- Seven single power cables, 17 mm thick, hang in loops from a shaking alternator and then turn into a fixed cabinet. This part holds them still at the turn, each by its own cable tie.
- It spans two folded cross members whose facing sides are 393 apart. These sides are flat from 10 to 80 below the members' tops.
- Measured from the first member's side, the cables come down at 95, 170, 210, 250, 290, 330 and 370. They are tied 30 below the members' tops.
- The cables pass on the side away from the set's centre plane, and touch the part 458 from that plane.
- Each carries up to 300 A of alternating current, so no steel may close round a single cable.
- Each pulls down with about 30 N on a 2 g bump.
- Yearly need: 400. The place is damp and oily.

A flat strip on edge is enough here: 393 x 65 x 3, cut from steel sheet with its slots and welded between the two members. Its top edge lies 10 mm below theirs, where their flat sides begin.

The cables lie against its face and don't pass through it. Only the plastic tie goes round a cable and the bridge between two slots, so no steel ring is there to be heated by 300 A.

Nine slots, 14 mm high, leave a bridge 19 to 20 mm wide behind each 17 mm cable. Eight slots are 20 mm wide. The last is only 8 mm, because the seventh cable comes down 23 mm from the second member.

The weight acts along the strip's depth. Seven times 30 N over 393 mm gives 210 x 0.393 / 8 = 10.3 N m. The 38 mm below the slots alone have 3 x 38² / 6 = 722 mm³, so the stress stays at about 14 MPa.

The model, in CadQuery:

```python
"""Cable bar. Between two cross members; each output cable is tied to the bridge between two slots

The first member's side is at x = 15. y = 0 is the face that the cables touch, and z = 0 the middle of the slots, 30 below the members' tops.
"""

import cadquery as cq

CROSS_W = 160
ALTERNATOR_FEET = (800, 1353)
CABLE_BAR_T = 3
CABINET_X = 865
BREAKER_X = 285
BAR_PITCH = 80
NEUTRAL_X = 90


x0, x1 = ALTERNATOR_FEET[0] + CROSS_W / 2 - CABINET_X, ALTERNATOR_FEET[1] - CROSS_W / 2 - CABINET_X
places = [NEUTRAL_X, NEUTRAL_X + BAR_PITCH / 2] + [BREAKER_X + k * BAR_PITCH / 2 for k in range(-3, 4)]

slots = (
    cq.Workplane("XZ")
    .pushPoints([(x, 0) for x in places if x < x1 - 20])
    .rect(20, 14)
    .extrude(-CABLE_BAR_T)
    .pushPoints([(x - 7, 0) for x in places if x >= x1 - 20])
    .rect(8, 14)
    .extrude(-CABLE_BAR_T)
    .edges("|Y")
    .fillet(3)
)
bar = (
    cq.Workplane("XY")
    .box(x1 - x0, CABLE_BAR_T, 20 + 45, centered=False)
    .translate((x0, 0, -45))
    .cut(slots)
)

result = bar
```
